A carton gripper's vacuum chamber, 240 × 210 mm outside with 12 mm corner radii, is open at the back over 204 × 174 mm and needs closing; the inside runs at 0.6 bar below ambient. From its centre, twelve M5 threads, 12 mm deep, lie at x ±36 and ±108 with y ±99, and at x ±114 with y ±33. Four M6 screws on 44 × 56 mm pass through to the robot's adapter, an 88 mm round that bears on the back, and are sealed by rings of 13 mm outside diameter on the chamber side. A rubber seal lies in the chamber's rim. It has to come off for cleaning, weigh little, and be made about 1,000 times a year.

Flat is enough here: the seals lie in the chamber's own recesses, so the lid needs only two smooth faces and holes. It is laser cut from 6061-T6 sheet and tumbled, with no tooling: each lid has only 1.2 m of cut, so a laser easily makes 1,000 a year.

The thickness is 5 mm. Even if nothing held it between the walls, a strip across the 174 mm span would see 0.75 × 0.06 × 174² / 5² = 54 MPa, far below the alloy's 240 MPa or so. M5 × 16 screws then reach 11 mm into the 12 mm threads.

The outline is the chamber's own, so no edge stands out to catch a carton. The twelve screw holes are 5.5 mm. The four for the adapter's screws are 6.6 mm, small enough to leave a full seat for the 13 mm sealing rings.

CAD program (CadQuery, mm):

```python
"""Gripper lid."""

import cadquery as cq


def corners(width, height):
    return [(sx * width / 2, sy * height / 2) for sx, sy in ((1, 1), (-1, 1), (-1, -1), (1, -1))]


CLEAR = {3: 3.4, 4: 4.5, 5: 5.5, 6: 6.6, 8: 9, 10: 11, 12: 13.5, 16: 18}  # ISO 273
ADAPTER_BOLTS = corners(44, 56)
GRIPPER = (240, 210)
GRIPPER_CORNER = 12
LID_THICK = 5
LID_BOLTS = [(x, y) for x in (-108, -36, 36, 108) for y in (-99, 99)] + [(x, y) for x in (-114, 114) for y in (-33, 33)]

lid = (
    cq.Workplane("XY")
    .rect(*GRIPPER)
    .extrude(LID_THICK)
    .edges("|Z")
    .fillet(GRIPPER_CORNER)
    .faces(">Z")
    .workplane(origin=(0, 0, LID_THICK))
    .pushPoints(LID_BOLTS)
    .hole(CLEAR[5])
    .faces(">Z")
    .workplane(origin=(0, 0, LID_THICK))
    .pushPoints(ADAPTER_BOLTS)
    .hole(CLEAR[6])
)

result = lid
```
